Close the back of a robot's tablet-shaped head. The head leans, so its back faces rearward and 28° down. A 6 W display works inside.

From the middle of the back: the head shell's rim leaves an opening of 446 × 292 mm with 51 mm corners. A neck plate of 120 × 100 mm comes through the middle, and the neck's cover, 170 × 117 mm at its end, butts against the outside. Directly inside lies an aluminium mounting plate, 380 × 214 mm, with 44 mm openings at (±110, ±50). Four M4 screws at (±178, ±95) go through the back and that plate into the shell. The back should lie inside the rim. Volume is 100 a year, in the shell's colour.

A flat panel is enough here, because the mounting plate backs it. I rout it from 3 mm ABS sheet with a 4 mm cutter and paint it; a laser would melt the edges and give off toxic fumes.

It is 444.8 × 290.8 mm with 50.4 mm corners, which leaves 0.6 mm to the rim. The middle opening is 121 × 101 mm, 0.5 mm clear of the neck plate, and the neck's cover hides it. The four screw holes are 4.5 mm.

Two columns of seven slots, each 60 × 5 mm, lie beside the neck, 10 mm clear of its cover. Facing partly down, they are sheltered from spills. Their weak point is the plate behind them: only the outermost slots meet its openings, which leaves about 540 mm² for air. The display's temperature has to be measured, and larger openings in the plate are the remedy.

CAD program (build123d, mm):

```python
"""Head back."""

from build123d import *

CLEAR = {3: 3.4, 4: 4.5, 5: 5.5, 6: 6.6, 8: 9.0}


def both(*points):
    """Each point on the -X side, then on the +X side."""
    return [(side * x, y) for side in (-1, 1) for x, y in points]


def four(x, y, at=(0, 0)):
    """The corners of a rectangle of these half sizes."""
    return [(at[0] + i * x, at[1] + j * y) for i in (-1, 1) for j in (-1, 1)]


WALL = 3
VENT_W, VENT_L, VENT_PITCH = 5, 84, 11
NECK_PLATE = (120, 100)
HEAD_SIZE = (452, 298)
HEAD_R = 54
HEAD_BOSSES = four(178, 95)


def holes(table):
    """A sketch of round holes from {diameter: places}."""
    with BuildSketch() as sketch:
        for d, places in table.items():
            with Locations(*places):
                Circle(d / 2)
    return sketch.sketch


gap = WALL + 0.6
with BuildPart() as part:
    with BuildSketch():
        RectangleRounded(HEAD_SIZE[0] - 2 * gap, HEAD_SIZE[1] - 2 * gap, HEAD_R - gap)
        RectangleRounded(NECK_PLATE[0] + 1, NECK_PLATE[1] + 1, 6, mode=Mode.SUBTRACT)
        add(holes({CLEAR[4]: HEAD_BOSSES}), mode=Mode.SUBTRACT)
        with Locations(*both((125, 0))), GridLocations(1, VENT_PITCH, 1, 7):
            SlotOverall(VENT_L - 24, VENT_W, mode=Mode.SUBTRACT)
    extrude(amount=WALL)

result = part.part
```
